A camera mount swings from side to side under a drone. Its frame is two parallel plates with 30 mm between their inner faces, and it turns on a short shaft that runs from plate to plate.

- Each plate has a 3.2 mm hole on the axis.
- Two ball bearings, 6 mm bore and 5 mm wide, sit 8.7 mm to either side of the middle. Their outer rings are held in a fixed hanger.
- Sleeves and a spacer fill the rest of the 30 mm on the shaft. The plates must clamp this stack so that the inner rings turn with them.
- Load: 41 N downward in a hard landing, or 20 N fore and aft, 90 mm below the axis.
- Swing: 25° each way, with frequent small corrections, outdoors.
- The shaft must come out for service. 300 a year.

The fore-and-aft push is the worse case: 20 x 90 = 1.8 N m. The plates pass it on as 60 N at each end of the shaft, 6.3 mm from the bearing's middle. That is 380 N mm on a 6 mm shaft with a 3 mm thread in it, about 19 MPa. Stainless 303 takes this easily, resists damp and machines well.

The shaft is sawn from bar, faced and tapped, then ground over its full length to suit the bearings' bore.

It is 29.5 mm long, 0.5 mm less than the nominal stack. So when an M3 screw at each end pulls a plate inward, the clamp goes into sleeves, inner rings and spacer, and not into the shaft's ends. A gap of 0.1 mm would be too small for that: an ordinary bearing's inner ring may be 0.12 mm narrow, so two can bring the stack down to 29.76 mm. The plates would then seat on a 29.9 mm shaft, and the rings would be left 0.14 mm loose. The 29.5 mm shaft leaves a gap of 0.26 mm even then. The threads are 7 mm deep, which leaves the middle solid. A 0.3 mm chamfer at each end leads it into the bearings.

The part in FreeCAD (millimetres):

```python
"""Roll shaft."""

import FreeCAD as App
import Part
from FreeCAD import Vector

M3 = 3
M3_CORE = 2.5
TAP_DEPTH, CORE_DEPTH = 7, 8  # blind M3 holes
LEAD_IN = 0.3
CLAMP_GAP = 0.5  # the shaft stays short of its stack, even with two inner rings 0.12 narrow
POST = (5, 30)
YOKE_GAP = POST[1] / 2
GIMBAL_BEARING = (6, 13, 5)
ROLL_SHAFT = 2 * YOKE_GAP - CLAMP_GAP


def tapped(shape, *planes, depth=TAP_DEPTH, core=CORE_DEPTH):
    """Blind M3 holes that go in against each plane's normal."""
    for origin, normal in planes:
        shape = shape.cut(Part.makeCylinder(M3 / 2, depth, origin, -normal))
        shape = shape.cut(Part.makeCylinder(M3_CORE / 2, core, origin, -normal))
    return shape


up = Vector(0, 0, 1)
top = up * (ROLL_SHAFT / 2)

shaft = Part.makeCylinder(GIMBAL_BEARING[0] / 2, ROLL_SHAFT, -top)
shaft = shaft.makeChamfer(LEAD_IN, [e for e in shaft.Edges if isinstance(e.Curve, Part.Circle)])
shaft = tapped(shaft, (top, up), (-top, -up))

result = shaft
Part.show(result)
```
